Fixed back of an outdoor 22 kW car charger: it holds the supply wiring, and the sealed body plugs onto it. Datum: centre of the wall face, y up, z outward; mm.

- Wall: four 4 mm screws, 130 × 206.
- Entries: 25.3 bore; grommets 38 across, 5.5 proud. From below at x ±21.5, z 19.5; from behind at (0, −40).
- Clamp screws: x ±7.5 and ±35.5, y −88, z 25.
- Five contacts, pitch 26, y 66: feet z 3.5, tails z 11; 12 mm screw cages at y 38.
- Guard screws: (±39, 38), z 32.
- Body: back z 39, 2.5 thick; foam ring through (±43, −111.5), (±69, −60), (±69, 88); screws (±56, ±105.5); fins at (±71.5, −45), (±71.5, 66), (±35, 90.5); catch slot, y 100.4 to 105.6.

Body, guard and clamp screws are 3.5 mm. Plug load: 150 N down at z 209. 400 V, −30 to +50 °C, IP54. 40,000 a year.

The plate must insulate, seal and carry the plug's leverage. 150 N at 209 mm is 31 N·m; over wall screws 206 mm apart that is 152 N, or about 76 N for each upper screw. I mould it in flame-retardant polycarbonate, which stays tough in the cold. 40,000 a year pays for the tool and its side cores: from below for the lower entries, and from above for the latch's catch, which overhangs by 2 mm.

A wall 3 mm thick at its root follows the foam line. It ends at z 39, level with the four body towers, so the screws pull the body onto the towers and can't crush the foam further. The towers are cored from behind to avoid sink marks. The wall screws stay outside the seal.

The rear entry is sunk 6 mm, which keeps its 5.5 mm grommet off the wall. Ribs hold each cage against the screwdriver's twist, in gaps of 12.3 mm.

Rails leave the fins 0.3 mm of play. The latch is 3 mm thick and bends 1.5 mm over 39 mm: a strain of 1.5 × 3 × 1.5 / 39² = 0.44%.

The part in build123d (millimetres):

```python
"""Backplate."""

from build123d import *

T, RIB, STOUT = 2.5, 1.6, 4  # walls, ribs, and the plates that carry load
DRAFT, RIB_DRAFT = 1, 0.5
CORNER_R, ROOT_R = T / 2, 0.8  # inside corners between walls, and at the roots of ribs and bosses
PILOT = 2.8
PILOT_DEPTH = 12
TOWER_D = 8
PLATE_W, PLATE_H, BAY_DEPTH = 144, 226, 39
BAY, BAY_R = [(43, -111.5), (69, -60), (69, 88)], 8  # right half of the wall's centre line
BAY_CORNERS = BAY + [(-x, y) for x, y in BAY[::-1]]
WALL_HOLES, WALL_HOLE_D = (130, 206), 5
BODY_SCREWS = [(x, y) for x in (-56, 56) for y in (-105.5, 105.5)]
ENTRIES, ENTRY_Z, ENTRY_D = (-21.5, 21.5), 19.5, 25.3  # M25 gland holes; the supply comes from below or behind, not from above
REAR_ENTRY, ENTRY_WALL = (0, -40, 6), 2.9
GROMMET_D = 38
CLAMP_Y = -88
CLAMP_Z = 25
CLAMP_SPAN = 28
CLAMP_T = STOUT
CLAMP_SCREWS = [(x + side * CLAMP_SPAN / 2, CLAMP_Y) for x in ENTRIES for side in (-1, 1)]
FIN_OUT = 2.5
FIN_PLAY = 0.3
FINS = [*(Pos(side * BAY[2][0], y) * Rot(0, 0, 90 - 90 * side) for side in (-1, 1) for y in (-45, 66)),
        *(Pos(x, BAY[2][1]) * Rot(0, 0, 90) for x in (-35, 35))]
LATCH_W, LATCH_T, LATCH_Y, LATCH_TOP, LATCH_CATCH = 16, 3, 104, 49, 1.5
LATCH_Z = BAY_DEPTH + T + 0.3
POLE_PITCH, POLE_Y = 26, 66
POLES = [(k * POLE_PITCH, POLE_Y) for k in range(-2, 3)]
CAGE_W = 12
CAGE_L = 12
CAGE_FLOOR = 2.5
WINDOW_W = 8
CAGE_LIFT = 6
STRIP_T, TAIL_W, TAIL, STEP_Y, PEG_Y, PEG_HOLE = 1.2, 7.6, (-34, 15), -15.5, 10.5, 3
CONTACT_Z, TAIL_Z, CAGE_Y = T + 1, T + CAGE_FLOOR + CAGE_LIFT, POLE_Y + TAIL[0] + CAGE_L / 2
GUARD_W = 132
GUARD_L = 62
GUARD_Y = 50
GUARD_T = 2
GUARD_FRONT, CAGE_FRONT = GUARD_Y - GUARD_L / 2, CAGE_Y - CAGE_L / 2
GUARD_Z = CONTACT_Z + STRIP_T
GUARD_SEAT = 32
GUARD_SCREWS = [(side * 1.5 * POLE_PITCH, CAGE_Y) for side in (-1, 1)]


def disc(d):
    return Face(Wire.make_circle(d / 2))


def outline(points, r=0):
    face = Face(Wire.make_polygon(points))
    return face.fillet_2d(r, face.vertices()) if r else face


def rect(w, h, r=0, x=0, y=0):
    return outline([(x + i * w / 2, y + j * h / 2) for i, j in ((-1, -1), (1, -1), (1, 1), (-1, 1))], r)


def grown(face, by):
    return Face(face.outer_wire().offset_2d(by))


def band(face, width, shift=0):
    """A ring along the edge of a face."""
    return (grown(face, shift + width / 2) - grown(face, shift - width / 2)).face()


def prism(face, z0, z1, angle=DRAFT):
    """A drafted extrusion: true to size at z0, narrower toward z1."""
    base = Plane((0, 0, z0), z_dir=(0, 0, z1 - z0))
    solid = Solid.extrude(Pos(0, 0, z0) * face, (0, 0, z1 - z0))
    return solid.draft([f for f in solid.faces() if abs(f.normal_at().Z) < 0.5], base, angle) if angle else solid


def pad(face, z0, z1, angle=DRAFT):
    add(prism(face, z0, z1, angle))


def pocket(face, z0, z1, angle=DRAFT):
    add(prism(face, z0, z1, angle), mode=Mode.SUBTRACT)


def blend(solid, r=CORNER_R):
    """Adds a wall or boss that is sunk into the piece, and rounds the inside corners where they meet."""
    add(solid)
    fillet(edges(Select.NEW), r)


def hollow(solid, floor, r=CORNER_R):
    """Cuts a room that is rounded where its walls meet its floor."""
    add(solid.fillet(r, solid.edges().filter_by_position(Axis.Z, floor - 0.1, floor + 0.1)), mode=Mode.SUBTRACT)


def rod(d, start, way, length=60):
    """A cross hole, or the side core that forms it."""
    return Solid.make_cylinder(d / 2, length, Plane(start, z_dir=way))


def tower(top, back, depth=PILOT_DEPTH, d=TOWER_D):
    """A tall boss for a 3.5 screw, cored out from the back."""
    blend(prism(disc(d), top, back + 1, -RIB_DRAFT), ROOT_R)
    pocket(disc(PILOT), top, top - depth, RIB_DRAFT)
    pocket(disc(d - 3.5), back, top - depth - 2, RIB_DRAFT)


BAY_LINE = outline(BAY_CORNERS, BAY_R)
ENTRY_HOLES = [rod(ENTRY_D, (x, 3.5 - PLATE_H / 2, ENTRY_Z), (0, -1, 0)) for x in ENTRIES]

with BuildPart() as plate:
    pad(rect(PLATE_W + 2 * T, PLATE_H + 2 * T), 0, T, 0)
    blend(prism(band(BAY_LINE, 3), T - 0.5, BAY_DEPTH, RIB_DRAFT))
    add(prism(rect(PLATE_W, PLATE_H, 5), 0, BAY_DEPTH + 1, 0), mode=Mode.INTERSECT)
    with Locations(*BODY_SCREWS):
        tower(BAY_DEPTH, 0)
    with Locations(*GUARD_SCREWS):
        tower(GUARD_SEAT, 0)
    with Locations(*CLAMP_SCREWS):
        tower(CLAMP_Z, 0, PILOT_DEPTH + CLAMP_T)
    with Locations(*BODY_SCREWS[1::2]):  # ribs tie the upper towers to the bay
        pad(rect(2, 14, y=-10), T, BAY_DEPTH - 8, RIB_DRAFT)
    with Locations(*[(x, CLAMP_Y) for x in ENTRIES]):  # cable saddles
        pad(rect(CLAMP_SPAN - 6, T), T, ENTRY_Z - 3)
        with Locations((0, 0, ENTRY_Z + 1)):
            Cylinder(9, 2 * T, rotation=(90, 0, 0), mode=Mode.SUBTRACT)
    frame = band(rect(GUARD_W - 2 * GUARD_T - T - 0.8, 8, y=CAGE_Y), T)  # guides the cages, and holds them against the screwdriver
    for rib in (frame - [rect(CAGE_W + 0.3, CAGE_L, 0, x, CAGE_Y) for x, _ in POLES]).faces():
        pad(rib, T, TAIL_Z + 4, RIB_DRAFT)
    with Locations(*FINS):  # rails for the body's fins
        pad(rect(2, 8, x=FIN_OUT - FIN_PLAY - 1), BAY_DEPTH - 2, T, -RIB_DRAFT)
    with Locations((0, LATCH_Y)):
        blend(prism(rect(LATCH_W, LATCH_T), T - 0.5, LATCH_TOP, RIB_DRAFT))
        pad(rect(LATCH_W - 2, LATCH_T - 0.4 + LATCH_CATCH, y=LATCH_CATCH / 2 + 0.3), LATCH_Z, LATCH_TOP - 1, 17)
    with Locations(REAR_ENTRY):  # sunk, so that its grommet clears the wall
        blend(prism(disc(GROMMET_D + 2 + 2 * T), 1 - REAR_ENTRY[2], ENTRY_WALL))
        hollow(prism(disc(GROMMET_D + 2), -REAR_ENTRY[2], 0), 0, ROOT_R)
        pocket(disc(ENTRY_D), 0, ENTRY_WALL, 0)
    with Locations(*POLES):  # each contact lies on three rails, over a peg
        for y in (STEP_Y + 1.5, 0, TAIL[1] - 1):
            pad(rect(TAIL_W, 2, y=y), T, CONTACT_Z)
        with Locations((0, PEG_Y)):
            pad(disc(PEG_HOLE - 0.2), T, GUARD_Z + 1)
    with GridLocations(POLE_PITCH, 0, 5, 1):  # the wire goes over a sill and between two walls into the cage, up to a stop that bears the tail
        pad(rect(WINDOW_W + 2, GUARD_T, y=GUARD_FRONT + GUARD_T / 2), T, GUARD_Z)
        with GridLocations(WINDOW_W + RIB, 0, 2, 1):
            blend(prism(rect(RIB, 9.4, y=CAGE_FRONT - 5), T - 0.5, TAIL_Z + 2, RIB_DRAFT), RIB / 4)
        blend(prism(rect(CAGE_W, 2, y=CAGE_FRONT + CAGE_L + 1.3), T - 0.5, TAIL_Z), RIB / 4)
    with GridLocations(*WALL_HOLES, 2, 2):
        pocket(disc(WALL_HOLE_D), 0, T, 0)
    add(ENTRY_HOLES, mode=Mode.SUBTRACT)

result = plate.part
```
